A hand hole in the side of a robot's forearm gives access to two motors' plugs. It needs a lid.

- The hole is 90 × 48 mm with corners of 12 mm radius.
- Round it lies a flat milled pad, 108.9 × 66.9 mm, corners 11.5 mm, its edge as cast; the lid should not stand out past the pad.
- Four M4 threads lie 46.5 mm and 26.5 mm from the hole's centre, at the corners.
- The upper arm passes about 25 mm from the pad; the lid and its screws should take up less than 5 mm of that.

It carries no load beyond a knock, and keeps dust and spatter off the plugs. Opened only for service. We need 300 a year.

With no load to carry, a flat lid is enough: 2 mm of 5052-H32 sheet, laser-cut and painted. Aluminium adds little to the moving arm, and this thickness stays flat between its four screws. With button heads of about 2.2 mm it stands 4.2 mm proud.

The outline is 108 × 66 mm with 11 mm corners, 0.45 mm inside the pad all round. The screw holes let the lid shift by 0.25 mm, so it stays on a pad of true size. But the pad's edge is as cast, and can lie 1 mm off, where only 0.2 mm is left, so the lid as drawn can overhang. Its outline must come in by 1 mm all round, which leaves 1.2 mm; try that lid on the first castings. It laps the hole's straight edges by 9 mm as drawn, and by 8 mm once cut back.

The screws sit in the corners, where the hole's rounding leaves metal for their threads. Their 4.5 mm holes have 3 mm of sheet left to the lid's rounded corner, and 2 mm once it is cut back, still enough under the heads. There is no gasket: flat sheet on a milled face keeps out dust and spatter, but not a jet of water.

CAD program (FreeCAD, mm):

```python
"""Hatch cover, drawn where it sits on the robot: the hole's centre, on the pad's face, is at (170, 86, -198).
The lid's length runs along X, and its outside looks to +Y."""

import FreeCAD as App
import Part
from FreeCAD import Vector


def corners(x, y):
    return [(x, y), (-x, y), (-x, -y), (x, -y)]


CLEAR = {3: 3.4, 4: 4.5, 5: 5.5, 6: 6.6, 8: 9, 10: 11}
SHEET = 2
FAR = Vector(0, 1, 0)
ELBOW_OFFSET = 190
HATCH = Vector(170, 86, -ELBOW_OFFSET - 8)  # the pad's face, from the hole's centre
HATCH_OUTLINE = (55, 34, 12)  # the pad's half length, half width and corner at its root; its cast sides taper to the face
HATCH_HOLES = corners(46.5, 26.5)

half_x, half_z, r = (size - 1 for size in HATCH_OUTLINE)
cover = Part.makeBox(2 * half_x, SHEET, 2 * half_z, HATCH - Vector(half_x, 0, half_z))
cover = cover.makeFillet(r, [e for e in cover.Edges if e.BoundBox.YLength > SHEET / 2])

holes = [
    Part.makeCylinder(CLEAR[4] / 2, SHEET + 2, HATCH + Vector(x, -1, z), FAR)
    for x, z in HATCH_HOLES
]

result = cover.cut(holes)
Part.show(result)
```
